A servo motor bends a robot's wrist through a toothed belt, and this is the driving pulley on the motor's shaft, 300 a year. The belt is HTD 8M, 20 mm wide and 896 long, and runs 1 to 21 mm beyond the shaft's shoulder to a flanged pulley of 48 grooves at 302.5 mm centres, which must turn at half the motor's speed; the shaft is 19 mm thick and ends 19 mm beyond the shoulder, with a key 6 mm wide and 16 long with round ends, and a 68 mm washer clamps the outer end. It turns both ways at up to 4,330 rpm in a dry, closed room, and the motor's brake can load it with 18 N m.

Half speed against 48 grooves means 24. The outside diameter is then 59.7 mm, and the belt wraps 168° of it, so about 11 teeth share the pull of 18 / 0.0306 = 590 N.

The width is 21.5 mm. That covers the belt with a little room at each side, and it stands 2.5 mm past the shaft's end, so the washer clamps the pulley itself. The washer also keeps the belt from running off outward, and the large pulley's flange guides it the other way. This pulley needs no flange, and the grooves can be milled straight through.

The grooves are 3.6 mm deep, with flanks flared by 8° and tips rounded to 0.8 mm, so that the teeth enter and leave without rubbing.

The key presses on its slot with about 76 MPa, in alternating directions. C45 bears that without hardening. The blank is turned and parted from bar before the grooves and the keyway are cut.

The part in build123d (millimetres):

```python
"""Small pulley."""

import math
from typing import NamedTuple
from build123d import *

X = Vector(1, 0, 0)
LEAD = 0.8  # lead-in chamfer
BEVEL, EASE = -LEAD, -0.4  # in an outline, a corner with a negative size is chamfered


class Motor(NamedTuple):
    """A bought servo motor with brake and encoder."""
    frame: float
    flange: float
    length: float
    brake: float
    cap: float  # the encoder's length
    cap_d: float
    pilot: float
    circle: float  # of its four screws
    screw: int
    shaft: float
    shaft_length: float
    shoulder: float
    key: tuple  # width, height, length, depth in the hub (DIN 6885)
    end_screw: int
    socket: float  # distance from the face
    leads: tuple  # power and encoder: (place across the side, plug diameter, cable diameter)


ARM_MOTOR = Motor(100, 11, 230, 68, 32, 66, 95, 115, 8, 19, 45, 26, (6, 6, 16, 2.8), 6, 159, ((-9, 20, 9), (12, 14, 6)))
BELT_PITCH = 8
BELT_LINE = 0.69
SMALL_TEETH = 24
SMALL_WIDTH = 21.5
GROOVE_D, GROOVE_DEPTH, GROOVE_FLARE, TIP_R = 5.4, 3.6, 8, 0.8  # HTD 8M groove, ISO 13050: its round, depth, flank angle and tip radius


def polar(radius, angle, centre=(0, 0)):
    return centre[0] + radius * math.cos(math.radians(angle)), centre[1] + radius * math.sin(math.radians(angle))


def circle_of(count, diameter, first=0):
    return [polar(diameter / 2, first + 360 * k / count) for k in range(count)]


def rounded_corners(points):
    """For each corner (x, y, radius) of a closed outline: where its arc or chamfer starts, the arc's middle, and its end."""
    spots = [Vector(*p[:2]) for p in points]
    for k, point in enumerate(points):
        here, radius = spots[k], point[2] if len(point) > 2 else 0
        back, on = (spots[k - 1] - here).normalized(), (spots[(k + 1) % len(spots)] - here).normalized()
        half = math.radians(back.get_angle(on)) / 2
        reach = radius / math.tan(half) if radius > 0 else -radius
        yield here + back * reach, here + (back + on).normalized() * (radius / math.sin(half) - radius) if radius > 0 else None, here + on * reach


def outline(points, plane=Plane.XY):
    """The face inside the points (x, y) or (x, y, corner radius), on the plane."""
    corners, edges = list(rounded_corners(points)), []
    for (start, middle, end), following in zip(corners, corners[1:] + corners[:1]):
        if middle is not None:
            edges.append(Edge.make_three_point_arc(start, middle, end))
        elif start != end:
            edges.append(Edge.make_line(start, end))
        if (following[0] - end).length > 1e-6:
            edges.append(Edge.make_line(end, following[0]))
    face = Face(Wire(edges))
    return plane * (face if face.normal_at().Z > 0 else -face)


def turned(points, plane=Plane.XY):
    """The profile (radius, height, corner radius) revolved about the plane's z."""
    return plane * Solid.revolve(outline(points, Plane.XZ), 360, Axis.Z)


def cut_keyway(motor, width):
    with Locations((0, 0, width / 2)):
        Box(motor.shaft / 2 + motor.key[3], motor.key[0], width, align=(Align.MIN, Align.CENTER, Align.CENTER), mode=Mode.SUBTRACT)


def hub_profile(motor, radius, width, edge=BEVEL):
    return [(motor.shaft / 2, 0, EASE), (radius, 0, edge), (radius, width, edge), (motor.shaft / 2, width, EASE)]


def pulley_radius(teeth):
    return round(teeth * BELT_PITCH / math.tau - BELT_LINE, 2)


def groove_centres(teeth):
    return circle_of(teeth, 2 * (pulley_radius(teeth) - GROOVE_DEPTH) + GROOVE_D)


def groove_edges(teeth, off=0):
    """The groove on +x, from one tooth's tip to the next: a tip radius, a flared flank, the round, and the same again. Or the line that runs so far off it."""
    tip, flare = pulley_radius(teeth), math.radians(GROOVE_FLARE)
    centre, along, into = Vector(groove_centres(teeth)[0]), Vector(math.cos(flare), math.sin(flare)), Vector(-math.sin(flare), math.cos(flare))
    start = centre + into * (GROOVE_D / 2 + TIP_R)
    corner = start + along * (math.sqrt(start.dot(along) ** 2 + (tip - TIP_R) ** 2 - start.length ** 2) - start.dot(along))
    out, reach = corner.normalized(), TIP_R + off
    side_of = [centre + into * (GROOVE_D / 2 - off), corner - into * reach, corner + (out - into).normalized() * reach, corner + out * reach]
    left, right = side_of, [Vector(p.X, -p.Y) for p in side_of]
    return [Edge.make_three_point_arc(*right[:0:-1]), Edge.make_line(right[1], right[0]), Edge.make_three_point_arc(right[0], centre - X * (GROOVE_D / 2 - off), left[0]),
            Edge.make_line(left[0], left[1]), Edge.make_three_point_arc(*left[1:])]


def cut_grooves(teeth, width):
    edges, step = groove_edges(teeth), 360 / teeth
    land = Edge.make_three_point_arc(edges[-1] @ 1, polar(pulley_radius(teeth), step / 2), (edges[0] @ 0).rotate(Axis.Z, step))
    with BuildSketch() as gaps:
        Circle(pulley_radius(teeth) + 2)
        add(Face(Wire([edge.rotate(Axis.Z, k * step) for k in range(teeth) for edge in (*edges, land)])), mode=Mode.SUBTRACT)
    extrude(gaps.sketch, width, mode=Mode.SUBTRACT)


SMALL_PULLEY = hub_profile(ARM_MOTOR, pulley_radius(SMALL_TEETH), SMALL_WIDTH, 0)

with BuildPart() as pulley:
    add(turned(SMALL_PULLEY))
    cut_grooves(SMALL_TEETH, SMALL_WIDTH)
    cut_keyway(ARM_MOTOR, SMALL_WIDTH)

result = pulley.part
```
